- Holds the upper nut of a robot's screw-and-spline shaft in line with the lower one. If they are out of line, the shaft binds.
- Datum: shaft axis and the arm frame's top face; 0° points to the arm's tail.
- Lower bearing: flange 64 mm diameter, 6 mm thick, on the frame.
- Frame screws: M4 from below, at 35.75 mm radius, ±85° and ±150°.
- Top face: 123 mm up. A 48 mm bearing ring reaches 9 mm into it; six M4 on a 56 mm circle, first at 30°.
- Inside: a belt 15 mm wide, 10 to 25 mm up, back at 29.5 mm radius, leaves toward the tail with its runs closing in at 17° each. It must be replaceable.
- Cover: leaves 40.5 mm radius up to 40 mm height, 35 mm above.
- Thrust 270 N peak. 500 a year.

Alignment decides this part. It is turned from 6061-T6 with both seats bored in one chucking: 64.02 mm at the foot, over the lower bearing's flange, and 48.02 mm at the head. The two nuts then line up without adjustment.

The foot is 79 mm across, which gives a 7.5 mm wall for the M4 threads. Above 32 mm it tapers to 66 mm to stay inside the narrower part of the cover.

The belt leaves through a window 52 mm wide, which clears its runs by about 0.9 mm. The window is 40 mm high and open at the foot, so a new belt also goes in that way. The belt is endless and runs round the shaft, so the shaft is first drawn up past the window, with the upper nut on it. Between the seats the bore is 58 mm, wider than the head's seat, so the fine cut at the head stays within 18 mm. Threads at both ends are 10 mm deep. It is left bare.

The model, in CadQuery:

```python
"""Nut housing."""

import math
import cadquery as cq

LEAD_IN = 0.5
FIT = 0.02
PITCH = {3: 0.5, 4: 0.7, 5: 0.8, 6: 1}  # ISO 261 coarse


def tapped(at, z, d, depth, up=False):
    """Tapped holes with their core holes, going down from z, or up from it."""
    way = 1 if up else -1
    mouths = cq.Workplane("XY", origin=(0, 0, z)).pushPoints(at)
    thread = mouths.circle(d / 2).extrude(way * depth)
    core = mouths.circle((d - PITCH[d]) / 2).extrude(way * (depth + 2 * PITCH[d]))
    return thread.union(core)


def polar(radius, angle, centre=(0, 0)):
    return centre[0] + radius * math.cos(math.radians(angle)), centre[1] + radius * math.sin(math.radians(angle))


def ring(d, count, first=0, centre=(0, 0)):
    return [polar(d / 2, first + k * 360 / count, centre) for k in range(count)]


def both_sides(*points):
    return [(x, side * y) for x, y in points for side in (1, -1)]


def turned(*profile):
    """Revolves a profile of (diameter, z) about z."""
    return cq.Workplane("XZ").polyline([(d / 2, z) for d, z in profile]).close().revolve(360, (0, 0, 0), (0, 1, 0))


NUT_RING_D = 48
NUT_FLANGE_D = 64
NUT_CIRCLE = 56
FRAME_Z = 270
FRAME_T = 21
FRAME_TOP_Z = FRAME_Z + FRAME_T
HOUSING_SCREWS = both_sides(polar(35.75, 85), polar(35.75, 150))
UPPER_Z = 414
HOUSING_H = UPPER_Z - FRAME_TOP_Z
HOUSING_SKIRT_D, HOUSING_SKIRT_H, HOUSING_D, HOUSING_CONE, HOUSING_ROOM, HOUSING_CHAMBER_H, HOUSING_HEAD = 79, 32, 66, 8, 58, 29, 18
HOUSING_WINDOW = (52, 40)  # the roll belt runs through here, and is changed through here
HOUSING_FOOT_TAPS = tapped(HOUSING_SCREWS, 0, 4, 10, up=True)
HOUSING_HEAD_TAPS = tapped(ring(NUT_CIRCLE, 6, 30), HOUSING_H, 4, 10)
HOUSING_OUTSIDE = [(HOUSING_SKIRT_D - 1, 0), (HOUSING_SKIRT_D, LEAD_IN), (HOUSING_SKIRT_D, HOUSING_SKIRT_H), (HOUSING_D, HOUSING_SKIRT_H + HOUSING_CONE), (HOUSING_D, HOUSING_H - LEAD_IN), (HOUSING_D - 1, HOUSING_H)]
HOUSING_INSIDE = [(NUT_FLANGE_D + FIT + 1, 0), (NUT_FLANGE_D + FIT, LEAD_IN), (NUT_FLANGE_D + FIT, HOUSING_CHAMBER_H), (HOUSING_ROOM, HOUSING_CHAMBER_H + 3), (HOUSING_ROOM, HOUSING_H - HOUSING_HEAD - 5),
                  (NUT_RING_D + FIT, HOUSING_H - HOUSING_HEAD), (NUT_RING_D + FIT, HOUSING_H - LEAD_IN), (NUT_RING_D + FIT + 1, HOUSING_H)]

housing = (
    turned(*HOUSING_OUTSIDE, *reversed(HOUSING_INSIDE))
    .cut(cq.Workplane("XY").box(HOUSING_SKIRT_D, *HOUSING_WINDOW, centered=(False, True, False)))
    .cut(HOUSING_FOOT_TAPS)
    .cut(HOUSING_HEAD_TAPS)
)

result = housing
```
